- What it does: carries the short shaft that brings power from a bevel gear to the tool reducer in a robot's wrist.
- Measure everything from the wrist's centre, along the shaft.
- It seats at 78 mm in the wrist's body: 44 mm bore from 62 to 78 mm, four M4 threads on a 56 mm circle, and a 68 mm recess outside.
- The reducer begins at 88 mm; flange and screw heads must stay below it.
- The bevel gear's back is at 30 mm, and its teeth mesh about 15 mm from the centre.
- The shaft runs in two ball bearings, 10 × 26 × 8 mm, at up to 3,000 rpm in grease.
- Tooth force: 150 N at peak.
- The shaft, gear and bearings should go in and out as one unit.
- 300 a year.

The gear overhangs its bearings, so the first bearing should sit as close behind it as possible. A slim 34 mm nose therefore reaches in to 31 mm, 1 mm short of the gear's back. The bearings end up 41.6 mm apart with the mesh 19.5 mm ahead of the first, which then carries 150 × (41.6 + 19.5) / 41.6 = 220 N, a light load.

The piece is turned from C45. The pilot and both 26 mm seats are ground in line, because they decide how the bevel gears meet. A 22 mm bore between the seats leaves a shoulder for the first bearing's outer ring, and the nose keeps a 4 mm wall round its bearing.

The flange is 66 mm across and 4 mm thick. With 4 mm of screw head it ends at 86 mm, which leaves 2 mm to the reducer.

The part in FreeCAD (millimetres):

```python
"""Pinion housing. z = 0 is the flange's outer face, 82 mm from the wrist's centre; Z runs in toward that centre."""

import math
import FreeCAD as App
import Part
from FreeCAD import Vector

CLEARANCE = {3: 3.4, 4: 4.5, 5: 5.5, 6: 6.6, 8: 9, 10: 11, 12: 13.5, 16: 18}
LEAD_IN = 0.5
SLIP = 0.04  # comes off every pilot
BOND = 0.02  # outer rings slide into their seats, and retaining compound sets round them with no load on the balls


def polar(radius, angle):
    return radius * math.cos(math.radians(angle)), radius * math.sin(math.radians(angle))


def ring(circle, count):
    return [polar(circle / 2, 180 / count + k * 360 / count) for k in range(count)]


PINION_BEARING = (10, 26, 8)
PINION_HOUSING = (
    ((66, 4), (44 - SLIP, 20), (34, 51)),
    ((PINION_BEARING[1] + BOND, 10), (22, 43.5), (PINION_BEARING[1] + BOND, 51)),
)
PINION_BOLTS = (ring(56, 4), 4, 4)  # points, thread diameter, grip


def stepped(steps, hollow=False, start=0):
    """(radius, z) along a stepped shaft or bore, with a lead-in on every edge that stands out."""
    way, points = (1 if hollow else -1), []
    for k, (d, end) in enumerate(steps):
        stands_out = [not 0 <= n < len(steps) or way * (steps[n][0] - d) > 3 * LEAD_IN for n in (k - 1, k + 1)]
        points += [(d / 2 + way * LEAD_IN, start), (d / 2, start + LEAD_IN)] if stands_out[0] else [(d / 2, start)]
        points += [(d / 2, end - LEAD_IN), (d / 2 + way * LEAD_IN, end)] if stands_out[1] else [(d / 2, end)]
        start = end
    return points


def turned(outside, inside):
    """A turned piece from z = 0 up: (diameter, z where it ends), outside and inside."""
    points = [Vector(r, 0, z) for r, z in stepped(outside) + stepped(inside, True)[::-1]]
    profile = Part.Face(Part.makePolygon(points + points[:1]))
    return profile.revolve(Vector(0, 0, 0), Vector(0, 0, 1), 360)


def clear(piece, points, d, grip):
    """Clearance holes through the flange."""
    return piece.cut([Part.makeCylinder(CLEARANCE[d] / 2, grip, Vector(x, y, 0)) for x, y in points])


piece = turned(*PINION_HOUSING)
piece = clear(piece, *PINION_BOLTS)

result = piece
Part.show(result)
```
